Motor shaft, 50,000 a year. Datum: the mounting face, z to the rear.

- Output: 19 h6, 30 mm long, ending at z = -35; 6 x 6 x 28 key centred at z = -19.5; M6 thread, 16 deep.
- Seal: its lip runs on 20 mm, between z = -2.5 and 2.5.
- Bearings: 20 mm bore from z = 6.5 to 20.5, held both ways, with a 20 mm circlip in front; 15 mm bore from z = 95 to 106.
- Rotor core: 22 mm bore, z = 32 to 82, with a 3 mm ring at each end. A 4.96 mm wide tab in its bore reaches in to 9.8 mm from the axis.
- Encoder: 8 mm D bore from z = 113, 12 deep, its flat 3.32 mm from the axis, held by an M3 end screw.

Key, tab and flat must line up. The belt pulls 390 N at the key and 150 N pushes inward; torque peaks at 7.2 N m, speed at 5000 rpm.

C45 is turned from bar, milled, and ground on all seats between its centre holes, so they share one axis. The track under the seal's lip is induction hardened against wear.

The thickest step is a 25 mm collar from z = 20.5 to 29. It stops the front bearing, which comes on from the output end, and the rotor's first ring from the other. Behind it the seats fall from 22.03 to 15.01 and 8 mm, so no part has to pass a seat larger than its own. The core's seat gives 0.03 mm of grip and the bearings' seats 0.01 mm.

Keyway, groove and tail flat are milled facing the same way. That ties the magnets and the encoder's index to each other.

The circlip groove, 19 mm across, is the notch to watch. There the belt bends the shaft with at most 390 N x 26 mm = 10.1 N m, or 15 MPa before the notch effect, far below what C45 bears.

The model, in CadQuery:

```python
"""Shaft. z = 0 lies in the mounting face; keyway, groove and flat face +X."""

from math import radians, tan
import cadquery as cq

PITCH = {2.5: 0.45, 3: 0.5, 4: 0.7, 6: 1.0}  # ISO coarse threads
LEAD_IN = 0.5
FRONT_BEARING, FRONT_BEARING_AT = (20, 47, 14), 6.5  # 6204: bore, outside, width
REAR_BEARING, REAR_BEARING_AT = (15, 35, 11), 95  # 6202
FRONT_BEARING_END = FRONT_BEARING_AT + FRONT_BEARING[2]
CIRCLIP_GROOVE_D = 19
CIRCLIP_GROOVE_W = 1.3
SHAFT_D, SHAFT_OUT, SHAFT_END_L = 19, 35, 30
CENTRE_SINK, CENTRE_THREAD = 9.6, 16
KEY_W = 6
KEY_L = 28
KEY_FROM_END = 1.5
KEYWAY_DEPTH = 3.5
SHOULDER_D, CORE_SEAT_D, NECK_D, COLLAR_D, TAIL_D = 25, 22, 19, 12, 8
TAIL_L, TAIL_THREAD, TAIL_SINK = 11.5, 8, 4.5
BEARING_GRIP = 0.01
CORE_GRIP = 0.03
GROOVE_W = 5
GROOVE_FLOOR = 9.7
TAIL_FLAT = 3.3
TAIL_FLAT_L = 10
STACK_AT = 32
STACK_L = 50
STACK_END = STACK_AT + STACK_L
BALANCE_T = 3
FLEXURE_AT = 113


def half_section(*corners):
    """An outline from corners (radius, z), to be revolved about Z."""
    return cq.Workplane("XZ").polyline(corners).close()


def lean(height, angle):
    return height * tan(radians(angle))


def tapped_hole(d, depth, sink):
    """A blind tapped hole down from z = 0, countersunk at 60 degrees and drilled three pitches deeper than its thread."""
    core, drilled = (d - PITCH[d]) / 2, depth + 3 * PITCH[d]
    return half_section(
        (0, 0), (sink / 2, 0), (d / 2, -lean((sink - d) / 2, 60)), (d / 2, -depth),
        (core, -depth), (core, -drilled), (0, -drilled - lean(core, 20)),
    ).revolve(360, (0, 0, 0), (0, 1, 0))


def ring(inside, outside, height):
    return cq.Workplane("XY").circle(outside / 2).circle(inside / 2).extrude(height)


def slot(x, z, length, width):
    """A cutter for a round-ended slot along Z, from its floor at x outwards."""
    floor = cq.Plane(origin=(x, 0, z), xDir=(0, 0, 1), normal=(1, 0, 0))
    return cq.Workplane(floor).slot2D(length, width).extrude(width)


SHAFT_STEPS = [(SHAFT_D, SHAFT_END_L - SHAFT_OUT), (FRONT_BEARING[0] + BEARING_GRIP, FRONT_BEARING_END), (SHOULDER_D, STACK_AT - BALANCE_T),
               (CORE_SEAT_D + CORE_GRIP, STACK_END + BALANCE_T + 1), (NECK_D, REAR_BEARING_AT),
               (REAR_BEARING[0] + BEARING_GRIP, REAR_BEARING_AT + REAR_BEARING[2] + LEAD_IN), (COLLAR_D, FLEXURE_AT), (TAIL_D, FLEXURE_AT + TAIL_L)]
KEY_AT = KEY_FROM_END + KEY_L / 2 - SHAFT_OUT
GROOVE_FROM, GROOVE_TO = STACK_AT - GROOVE_W / 2, SHAFT_STEPS[3][1] + GROOVE_W / 2  # it runs out over the neck


def shaft_corners():
    """The shaft's outline (radius, z), with a lead-in wherever something is pushed on."""
    corners, start = [], -SHAFT_OUT
    for d, end in SHAFT_STEPS:
        r = d / 2
        corners += [(r - LEAD_IN, start), (r, start + LEAD_IN)] if start < FRONT_BEARING_END else [(r, start)]
        corners += [(r, end - LEAD_IN), (r - LEAD_IN, end)] if end > STACK_AT else [(r, end)]
        start = end
    return corners[:3] + corners[4:]  # the seal's lead-in starts on the output end itself


tail = SHAFT_STEPS[-1][1]
result = (
    half_section((0, -SHAFT_OUT), *shaft_corners(), (0, tail))
    .revolve(360, (0, 0, 0), (0, 1, 0))
    .cut(ring(CIRCLIP_GROOVE_D, SHOULDER_D, CIRCLIP_GROOVE_W).translate((0, 0, FRONT_BEARING_AT - CIRCLIP_GROOVE_W)))
    .cut(slot(SHAFT_D / 2 - KEYWAY_DEPTH, KEY_AT, KEY_L, KEY_W))
    .cut(slot(GROOVE_FLOOR, (GROOVE_FROM + GROOVE_TO) / 2, GROOVE_TO - GROOVE_FROM, GROOVE_W))
    .cut(
        cq.Workplane("XY")
        .box(TAIL_D, TAIL_D, TAIL_FLAT_L, centered=(False, True, False))
        .translate((TAIL_FLAT, 0, tail - TAIL_FLAT_L))
    )
    .cut(
        tapped_hole(6, CENTRE_THREAD, CENTRE_SINK)
        .rotate((0, 0, 0), (1, 0, 0), 180)
        .translate((0, 0, -SHAFT_OUT))
    )
    .cut(tapped_hole(3, TAIL_THREAD, TAIL_SINK).translate((0, 0, tail)))
)
```
